Behind the bush that centres a car's propeller shaft on its pilot pin lies a store of grease, and this part closes the open back of the sleeve that holds it. The sleeve is steel, 28.05 mm inside, with a bonded rubber lining about 1 mm thick; measured from the sleeve's open end, the lining's bore narrows evenly from 26.2 mm to 25.6 mm at 27 mm depth, where the bush begins. The part must go in from the open end, stay below it, and hold without any other fixing at 6,000 rpm. Each shaft has two sleeves, so 100,000 are needed a year.

The rubber lining can do the sealing, so the plug only has to be round, stiff and slightly too large. A shallow cup drawn from 0.8 mm DC01 steel does that, with zinc plating against rust.

It is 26.5 mm across. Placed 1 to 8 mm below the sleeve's end, its straight wall meets a lining bore of 26.1 to 26.2 mm and squeezes it by 0.3 to 0.4 mm on the diameter. The steel sleeve behind the rubber keeps that squeeze from relaxing outward.

The closed end goes in first. Its outer corner has a 2.8 mm radius, which leads it into the rubber without cutting. The cup is 7 mm high, so about 4 mm of straight wall remains to seal and keep it square. About 19 mm is left between plug and bush for grease.

CAD program (FreeCAD, mm):

```python
"""Sleeve plug."""

import FreeCAD as App
import Part
from FreeCAD import Vector

PLUG_D = 26.5
PLUG_H = 7
PLUG_T = 0.8
PLUG_BEND = 2


def round_bottomed(r, height, fillet, z):
    """A cylinder that stands on the given z, with its bottom edge rounded."""
    body = Part.makeCylinder(r, height, Vector(0, 0, z))
    bottom = [e for e in body.Edges if e.BoundBox.ZMax < z + 0.01]
    return body.makeFillet(fillet, bottom)


def cup(d, t, bend, height):
    """A drawn cup that stands on z = 0."""
    outer = round_bottomed(d / 2, height, bend + t, 0)
    inner = round_bottomed(d / 2 - t, height - t, bend, t)
    return outer.cut(inner)


plug = cup(PLUG_D, PLUG_T, PLUG_BEND, PLUG_H)

result = plug
Part.show(result)
```
